The front leg of a serving robot's arch needs its visible outer skin. Work in the leg's own frame: y up the leg from the deck, z outward, x across.

Two uprights, 40 mm wide at x ±50, reach out to z 17. Each has a 3 mm fin with its outer face at z 8 and 5 mm holes at x ±77.5, y 100, 330 and 520, for 3.5 mm screws driven from inside.

A black liner closes the leg from behind and meets your edge at z 0. Its lip stands inside your rim up to z 2.5, about 4.4 mm in from the liner's half width. Its half width is 192 at the foot, 183 at y 69, 161 at 149, 149 at 289 and 137 at 556. Above y 556.2 a head cover continues the surface: 3 mm wall, outer face at z 24, bowed to R1250. Inside its lower edge six forks, at x ±20, ±90 and ±110, hook over a 1.5 mm tongue on your panel, which may reach up to y 562. Nobody should see into that seam.

The skin carries no tray load but is knocked and wiped daily. Make it white. 1,000 a year.

A bowed skin with bosses inside, 1,000 times a year, suits injection moulding. ABS takes knocks and paint. The wall is 3 mm, like the head cover's, and the flanks slope by 20 degrees, so the panel leaves its tool easily.

Six bosses stand on the fins. A plain 8 mm boss would bear only on a narrow ring round the 5 mm hole. Six thin ribs widen its end to 12.8 mm and bring the area to about 50 mm², or 14 MPa under a 700 N screw. Ribs of 1.5 mm, half the wall, won't sink the visible face. The boss itself can: its own wall is 2.8 mm where it meets the skin, and about 1.8 mm is usual behind 3 mm. So the skin's inner face has a groove round each boss, between the ribs, 0.9 mm deep and 2 mm wide. It brings the thickest spot at the boss's root from 3.6 mm down to 3.3 mm, a tenth over the wall.

The panel ends at 553.8 mm, which leaves an even 2.4 mm seam. A stepped tongue, 1.5 mm thick, runs on for 7 mm, the last 4.6 mm of it behind the head cover, and closes the view. On the bowed face alone, up to x ±122, it would leave the outer 15 mm of the seam on each side open to a look from the side. So it runs on round both edges and down the flanks to z 3, 0.5 mm clear of the liner's lip and 0.25 mm inside the head cover's wall.

The edge gate is under the foot, out of sight.

The model, in CadQuery:

```python
"""Front panel."""

import cadquery as cq
from math import atan2, cos, radians, sin, sqrt, tan

SIDES = (1, -1)
FAR = 1500
WALL = 3
PIN_DRAFT = 0.6
SKIN_DEPTH, SKIN_FLANK, SKIN_BOW, SKIN_EDGE_R = 24, 20, 1250, 8
FRONT_ROWS = [(-10, 192), (30, 191), (69, 183), (99, 172), (149, 161), (209, 154), (289, 149), (556, 137), (715, 130),
              (825, 121)]  # run, half width
FRONT_SEAM = 555
FRONT_GAP = 2.4
LAP = 7
LAP_WALL = 1.5
LAP_FOOT = 3  # z of the tongue's ends on the flanks; the liner's lip reaches 2.5
UPRIGHT_X = 50
FIN_DEPTH = (5, 8)
FIN_HOLE = 27.5
FIN_RUNS = (100, 330, 520, 660)
PANEL_BOSS, PANEL_RIB = 8, (12.8, 1.5)  # boss and six ribs bear on 50 mm2 of the fin: 14 MPa at 700 N
BOSS_GROOVE = (12, 0.9)  # across, deep

PANEL_SCREWS = [(s * (UPRIGHT_X + FIN_HOLE), run) for run in FIN_RUNS for s in SIDES]


def placed(shape, seats, z):
    """Copies of a shape at these seats, at height z."""
    return (cq.Workplane("XY", origin=(0, 0, z)).pushPoints(seats)
            .eachpoint(lambda loc: shape.moved(loc), True))


def block(y, z):
    """A wide box between the limits on y, from z up."""
    return (cq.Workplane("XY", origin=(0, y[0], z))
            .box(2 * FAR, y[1] - y[0], FAR, centered=(True, False, False)))


def mirrored(points):
    """A whole outline from its half at +x."""
    return [*points, *[(-x, y) for x, y in reversed(points)]]


def cored(seats, d, depth):
    """Drafted holes that are d across at half their depth."""
    taper = depth / 2 * tan(radians(PIN_DRAFT))
    return placed(cq.Solid.makeCone(d / 2 + taper, d / 2 - taper, depth), seats, FIN_DEPTH[0])


def fair(rows, at):
    """Value and slope on a curve that passes through the rows and never overshoots them."""
    rates = [(b[1] - a[1]) / (b[0] - a[0]) for a, b in zip(rows, rows[1:])]
    slopes = [rates[0], *(2 * p * q / (p + q) if p * q > 0 else 0 for p, q in zip(rates, rates[1:])), rates[-1]]
    k = max([0] + [i for i, row in enumerate(rows[:-1]) if row[0] <= at])
    step, x = rows[k + 1][0] - rows[k][0], at - rows[k][0]
    square, cube = (3 * rates[k] - 2 * slopes[k] - slopes[k + 1]) / step, (slopes[k] + slopes[k + 1] - 2 * rates[k]) / step ** 2
    return rows[k][1] + x * (slopes[k] + x * (square + x * cube)), slopes[k] + x * (2 * square + 3 * x * cube)


def spaced(start, end, step):
    count = round(abs(end - start) / step)
    return [start + (end - start) * k / count for k in range(count + 1)]


def band_section(run, inset):
    """Section of the white skin (bowed, toward +z), running past z 0, where it meets the liner."""
    half, slope = fair(FRONT_ROWS, run)
    a, r, past = radians(SKIN_FLANK), SKIN_EDGE_R - inset, 3 + inset
    foot = half - inset * sqrt(1 + tan(a) ** 2 + slope ** 2)
    z, b = SKIN_DEPTH - SKIN_EDGE_R, 0.0
    for _ in range(8):
        x = foot - z * tan(a) - r / cos(a)
        rise = sqrt((SKIN_BOW - SKIN_EDGE_R) ** 2 - x * x)
        z, b = SKIN_DEPTH - SKIN_BOW + rise, atan2(x, rise)
    turns = (a, (a + radians(90) - b) / 2, radians(90) - b)
    p = mirrored([(foot + past * tan(a), -past), *[(x + r * cos(t), z + r * sin(t)) for t in turns]])
    return (
        cq.Workplane("XZ", origin=(0, run, 0))
        .moveTo(*p[0])
        .lineTo(*p[1])
        .threePointArc(p[2], p[3])
        .threePointArc((0, SKIN_DEPTH - inset), p[4])
        .threePointArc(p[5], p[6])
        .lineTo(*p[7])
        .close()
        .val()
    )


def leg_form(inset):
    """A leg's skin, in the leg's frame."""
    return cq.Workplane(obj=cq.Solid.makeLoft([band_section(run, inset) for run in spaced(-8, 712, 24)]))


def lap_step(inset, start, end):
    """A length of the skin's form, down to the tongue's ends on the flanks"""
    return leg_form(inset).intersect(block((start, end), LAP_FOOT))


def lap(length):
    """A stepped tongue that runs on behind the head cover and closes the seam across the face, round the edges and down the flanks"""
    return (
        lap_step(2, length - 2, length)
        .union(lap_step(WALL + 0.25, length, length + LAP))
        .cut(leg_form(WALL + 0.25 + LAP_WALL))
    )


def ribbed_boss():
    """Its ribs widen the end that is clamped to an upright's fin, and leave no lump behind the skin"""
    taper = 20 * tan(radians(PIN_DRAFT))
    boss = cq.Workplane(obj=cq.Solid.makeCone(PANEL_BOSS / 2, PANEL_BOSS / 2 + taper, 20))
    rib = (
        cq.Workplane("XY")
        .rect(*PANEL_RIB)
        .workplane(offset=20)
        .rect(PANEL_RIB[0] + 2 * taper, PANEL_RIB[1] + 2 * taper)
        .loft()
    )
    for turn in (0, 60, 120):
        boss = boss.union(rib.rotate((0, 0, 0), (0, 0, 1), turn))
    return boss.val()


def panel_bosses(seats):
    return leg_form(2).intersect(placed(ribbed_boss(), seats, FIN_DEPTH[1]))


def boss_grooves(seats):
    """Hollows that thin the skin round the bosses against sink marks; boss and ribs then fill their own places again"""
    d, deep = BOSS_GROOVE
    groove = cq.Solid.makeCone(d / 2 + 20 * tan(radians(PIN_DRAFT)), d / 2, 20)
    return leg_form(WALL - deep).intersect(placed(groove, seats, FIN_DEPTH[0]))


length = FRONT_SEAM - FRONT_GAP / 2

seats = [seat for seat in PANEL_SCREWS if seat[1] < length]
result = (
    leg_form(0)
    .intersect(block((0, length), 0))
    .cut(leg_form(WALL))
    .cut(boss_grooves(seats))
    .union(panel_bosses(seats))
    .cut(cored(seats, 2.8, 14))
    .union(lap(length))
)
```
